- Job: take the end thrust of a loose gear pinion on a gearbox shaft and pass it to the taper bearing beside it.
- Datum: a shoulder on the shaft, where the diameter drops from 30 to 25.02 mm.
- The bearing's inner ring sits on the 25.02 seat. Its face is 3.8 mm beyond the shoulder and about 37 mm across.
- The pinion's end face stands 0.2 mm short of the shoulder. It has a 37 mm bore with a 0.5 mm chamfer, and is solid out to at least 52 mm.
- Load: 2,500 N while a clutch is engaged; the pinion then turns with the shaft, after a short slip.
- When idle, the pinion turns against the shaft at about 4,300 rpm, almost unloaded.
- Splash oil.
- 4 a year.

The part has to be held still on the shaft and let a steel pinion rub on it. I make it 3.8 mm thick, so the bearing's inner ring clamps it against the shoulder and the pinion keeps its 0.2 mm of play at this end. The 25.1 mm bore slips over the seat.

The outside is 45 mm. Between the two chamfers, the pinion then bears on a ring from 38 to 44 mm, about 390 mm², which gives 2,500 / 390 = 6.4 MPa. That ring lies just outside the bearing's inner ring, so the washer also bends a little, and 3.8 mm is ample for an overhang of up to (44 - 37) / 2 = 3.5 mm.

Phosphor bronze runs against hardened steel on splash oil. It is turned from cored bar, which wastes little in the bore, and its edges are broken by 0.5 mm.

CAD program (build123d, mm):

```python
"""Thrust washer."""

import math
from functools import cache
from build123d import *

TAPER = {30205: (25, 52, 16.25, 15, 13), 30206: (30, 62, 17.25, 16, 14), 32206: (30, 62, 21.25, 20, 17), 30208: (40, 80, 19.75, 18, 16), 30211: (55, 100, 22.75, 21, 18), 32014: (70, 110, 25, 25, 19)}  # bore, outside, width, inner ring, outer ring
FLOAT = 0.2  # the pinion's play at this end
SHOULDER_X = 108  # face of the bearing's inner ring; the shaft's own shoulder is at THRUST_X
PINION_END_X = 104
THRUST_D = 45


def steps(start, *lengths):
    """(radius, z) corners of a stepped profile from start, through each (diameter, z where it ends)."""
    ends = [start, *(z for _, z in lengths)]
    return [p for (d, z), before in zip(lengths, ends) for p in ((d / 2, before), (d / 2, z))]


def half_section(outside, inside=None, edge=0.5):
    """The section of a turned piece, between two profiles that rise along z, with its square outer corners broken."""
    points = [*outside, *(inside or [(0, outside[0][1]), (0, outside[-1][1])])[::-1]]
    points = [Vector(p) for k, p in enumerate(points) if math.dist(p, points[k - 1]) > 1e-9]
    broken = []
    for k, p in enumerate(points):
        a, b = points[k - 1] - p, points[(k + 1) % len(points)] - p
        if edge and p.X > 0 and b.cross(a).Z > 0.9 * a.length * b.length and min(a.length, b.length) > 2.4 * edge:
            broken += [p + a.normalized() * edge, p + b.normalized() * edge]
        elif abs(b.cross(a).Z) > 1e-9:
            broken.append(p)
    return Plane.XZ * Face(Wire.make_polygon(broken))


def turned(outside, inside=None, edge=0.5):
    with BuildPart() as piece:
        revolve(half_section(outside, inside, edge), Axis.Z)
    return piece.part


def ring(outside, bore, length, start=0, edge=0.5):
    return turned(steps(start, (outside, start + length)), bore and steps(start, (bore, start + length)), edge)


THRUST_X = PINION_END_X + FLOAT


@cache
def make_thrust_washer():
    return ring(THRUST_D, TAPER[30205][0] + 0.1, SHOULDER_X - THRUST_X)


result = make_thrust_washer()
```
